- Side cover under a robot's right lifting rail. It hides two drive belts and carries a distance sensor.
- Datum: x outward from the rail's inner face, y rearward from the wheel axis, z down from the rail lip's underside.
- The lip spans x from 46 to 65, with M4 threads at x = 52 and y = −148, −64, 20, 104, 188 and 272.
- The rail's outer face is at x = 65. Its front corner, at y = −239.8 before rounding, turns inward along a slant 36° off the x direction with a 45 mm radius; its rear corner, at y = 342, turns square with a 35 mm radius. The cover should follow both.
- The belts reach down to z = 42.5.
- The tyre below can rise to z = 63.
- The sensor sits outside at y = 275, with M3 threads at z = 16 and 36.
- Furniture legs and hands may brush against it. Ten a year.

A strip that follows two large corner radii is easiest to bend from sheet. 5052-H32, 3 mm thick, bends well and takes a knock.

The cover is 43 mm high, just enough to hide the belts, and stays 20 mm above the raised tyre. A 19 mm flange at the top lies under the rail's lip, with six 4.5 mm holes.

The flange runs only along the straight part, from y = −205 to 295, because a flange would buckle as the corners are bent. A 3 mm relief at each end frees it from the curved wall. The flange is bent first, then both ends are pressed round a former to 45 and 35 mm outside. Rolls would hit the flange, which ends 12 mm from each curve, and would leave the front tip flat.

Two 3.4 mm holes take the sensor's screws from inside. Lower edge and ends are broken by 0.3 mm for hands; the breaks are cut but not drawn.

CAD program (build123d, mm):

```python
"""Right skirt, the side cover. x = 0 is the rail's inner face, and outward is -x; z = 0 is the underside of the rail's lip, and down is -z."""

import math
from build123d import *

RAIL_IN, RAIL_W, RAIL_Y, RAIL_TOP = 213, 65, (-287, 342), 438
RAIL_SEAM = 34
RAIL_DEPTH = 77
NOSE_ANGLE, NOSE_R, TAIL_R, TIP_R = 36, 45, 35, 3
NOSE_CORNER_Y = RAIL_Y[0] + RAIL_W * math.tan(math.radians(NOSE_ANGLE))
LIP_W = 19
SKIRT_T, SKIRT_FLANGE_Y = 3, (-205, 295)
SKIRT_SCREW_X, SKIRT_SCREW_Y = 265, [-148 + 84 * k for k in range(6)]
SADDLE_AT = (165, 393)
RANGER_SCREWS = (-10, 10)
SIDE_RANGER = (275, 378)
CLEAR = {3: 3.4, 4: 4.5, 5: 5.5, 6: 6.6, 8: 9}
X, Y, Z = Vector(1, 0, 0), Vector(0, 1, 0), Vector(0, 0, 1)
CUT = Mode.SUBTRACT


def block(xs, ys, zs, mode=Mode.ADD):
    with Locations(tuple(sum(span) / 2 for span in (xs, ys, zs))):
        Box(*(abs(b - a) for a, b in (xs, ys, zs)), mode=mode)


def rod(d, start, way, length, mode=Mode.ADD):
    with Locations(Plane(start, z_dir=way)):
        Cylinder(d / 2, length, align=(Align.CENTER, Align.CENTER, Align.MIN), mode=mode)


def bore(d, start, way, depth):
    rod(d, start, way, depth, CUT)


def outline(points):
    """A sketch through (u, v) or (u, v, corner radius)."""
    with BuildSketch() as sketch:
        Polygon(*(p[:2] for p in points), align=None)
        for u, v, r in (p for p in points if len(p) == 3):
            fillet(sketch.vertices().sort_by_distance((u, v, 0))[0], r)
    return sketch.sketch


def bent(line, t, radii):
    """The section of a sheet that lies left of the line, with these inside radii."""
    points = [Vector(p) for p in line]
    lefts = [Z.cross(b - a).normalized() for a, b in zip(points, points[1:])]
    near, far = [line[0]], [tuple(points[0] + lefts[0] * t)[:2]]
    for p, a, b, r in zip(points[1:], lefts, lefts[1:], radii):
        q, to_left = p + (a + b) * (t / (1 + a.dot(b))), a.cross(b).Z > 0
        near.append((p.X, p.Y, r + t * to_left))
        far.append((q.X, q.Y, r + t * (not to_left)))
    return outline([*near, line[-1], tuple(points[-1] + lefts[-1] * t)[:2], *far[::-1]])


def prism(sketch, axis, span, mode=Mode.ADD):
    """Extrudes a sketch along X (drawn in y, z), Y (drawn in x, z) or Z (drawn in x, y)."""
    plane = Plane.YZ.offset(span[0]) if axis == X else Plane.XZ.offset(-span[0]) if axis == Y else Plane.XY.offset(span[0])
    extrude(plane * sketch, span[1] - span[0], dir=axis, mode=mode)


def skirt_holes(side):
    """For the distance sensor (ranger); a left cover (side = 1) gets one more, for a cable holder. Gives y, and z from the lip's underside."""
    spots = [(SIDE_RANGER[0], SIDE_RANGER[1] + z) for z in RANGER_SCREWS] + [SADDLE_AT] * (side > 0)
    return [(y, z - RAIL_TOP + RAIL_SEAM) for y, z in spots]


def skirt(side):
    """Drawn with outward as +x, and mirrored below for the right side; z = 0 is the lip's underside."""
    t, low, slant = SKIRT_T, RAIL_SEAM - RAIL_DEPTH, math.radians(NOSE_ANGLE)
    lead = NOSE_R * math.tan(math.pi / 4 - slant / 2) + 1
    start = (RAIL_W - lead * math.cos(slant), NOSE_CORNER_Y - lead * math.sin(slant))
    with BuildPart() as part:
        prism(bent([start, (RAIL_W, NOSE_CORNER_Y), (RAIL_W, RAIL_Y[1]), (TIP_R, RAIL_Y[1])], t, [NOSE_R - t, TAIL_R - t]), Z, (low, 0))
        block((RAIL_W - t, RAIL_W), (SKIRT_FLANGE_Y[0] - t, SKIRT_FLANGE_Y[1] + t), (-2.5 * t, 0), CUT)  # bend reliefs
        prism(bent([(RAIL_W, low), (RAIL_W, 0), (RAIL_W - LIP_W, 0)], t, [t]), Y, SKIRT_FLANGE_Y)
        for y in SKIRT_SCREW_Y:
            bore(CLEAR[4], (SKIRT_SCREW_X - RAIL_IN, y, 0), -Z, t)
        for y, z in skirt_holes(side):
            bore(CLEAR[3], (RAIL_W, y, z), -X, t)
    return part.part


shape = skirt(-1)
plane = Plane.YZ

with BuildPart() as part:
    add(mirror(shape, plane, mode=Mode.PRIVATE))

result = part.part
```
